- Carries the foot grip of a lift table's pump pedal.
- Datum: the mouth of the pedal lever's socket, on the table's centre plane.
- Socket: 16.5 mm bore, 47 mm deep, pointing rearward and 42° up; a 5 mm cross pin sits 22 mm inside.
- Grip: a rubber sleeve, 112 mm long with a 15.4 mm bore, lying crosswise 101 mm behind and 178 mm above the mouth. Its outer end may be up to 145 mm right of centre.
- An 8 mm latch rod crosses 46 mm above the mouth. Trodden down, it comes to 26 mm above and 9 mm behind.
- The pedal swings down 32° to a stop, about a shaft 287 mm ahead of the mouth and 110 mm below it. Pumping takes 440 N; someone may stand on it at the stop with 1,000 N.
- Shoes, oil and damp. 2,000 a year.

The worst case is a person standing on the grip's end at the bottom of the swing. The foot is then 180 mm behind the socket's mouth and 138 mm to its side, so 1,000 N gives 180 Nm of bending and 138 Nm of twist. In a 16 mm bar that is about 540 MPa, which would bend mild steel for good. I use 42CrMo4, hardened and tempered to 34 HRC.

It is bent from soft rod at a radius of 24 mm, cross drilled, then hardened and chromed against wear and rust.

The bar leaves the socket straight, passes behind the latch rod with about 1 mm to spare when that is trodden down, and turns upright 48 mm behind the mouth. At the top it leans back and then turns 138 mm to the right, where the grip is pushed on. It fills 45 mm of the socket, which takes the bending. The cross pin takes the twist: 138 Nm / 16 mm = 8.6 kN at each side, about the limit of a 5 mm spring pin, so this is to be tested.

The model, in CadQuery:

```python
"""Pedal bar.

The origin is the shaft that the pedal swings about, with x forward and z up.
The socket's mouth is at x = -286.8, z = 109.5.
"""

from math import cos, radians, sin, tan
import cadquery as cq

SPRING_PIN_D = 5
LEVER_D = 25
LEVER_Z = 12.5
LEVER_KNEE = -179
LEVER_RISE = 42
LEVER_END = 145
BAR_IN, BAR_PIN_AT = 45, 22  # the bar is pinned in the lever's end
BAR_D, BAR_X, BAR_TOP, BAR_LEAN, BAR_BACK, BAR_SIDE, BAR_R = 16, -335, 276, 12, 54, 138, 24


def in_socket(x):
    """A point on the lever's axis, x from its end."""
    along = LEVER_END - x
    return cq.Vector(
        LEVER_KNEE - along * cos(radians(LEVER_RISE)),
        0,
        LEVER_Z + along * sin(radians(LEVER_RISE)),
    )


BAR_BEND = cq.Vector(
    BAR_X - BAR_BACK * cos(radians(BAR_LEAN)),
    0,
    BAR_TOP + BAR_BACK * sin(radians(BAR_LEAN)),
)
BAR_PATH = [
    in_socket(BAR_IN),
    cq.Vector(BAR_X, 0, LEVER_Z + (LEVER_KNEE - BAR_X) * tan(radians(LEVER_RISE))),
    cq.Vector(BAR_X, 0, BAR_TOP),
    BAR_BEND,
    BAR_BEND - cq.Vector(0, BAR_SIDE, 0),
]


def bent(path, radius, d):
    line = cq.Wire.makePolygon(path).fillet(radius)
    start = cq.Plane(origin=path[0], xDir=(0, 1, 0), normal=path[1] - path[0])
    return cq.Workplane(start).circle(d / 2).sweep(line)


def cross_hole():
    return (
        cq.Workplane("XZ", origin=in_socket(BAR_PIN_AT).toTuple())
        .circle(SPRING_PIN_D / 2)
        .extrude(LEVER_D, both=True)
    )


result = bent(BAR_PATH, BAR_R, BAR_D).cut(cross_hole())
```
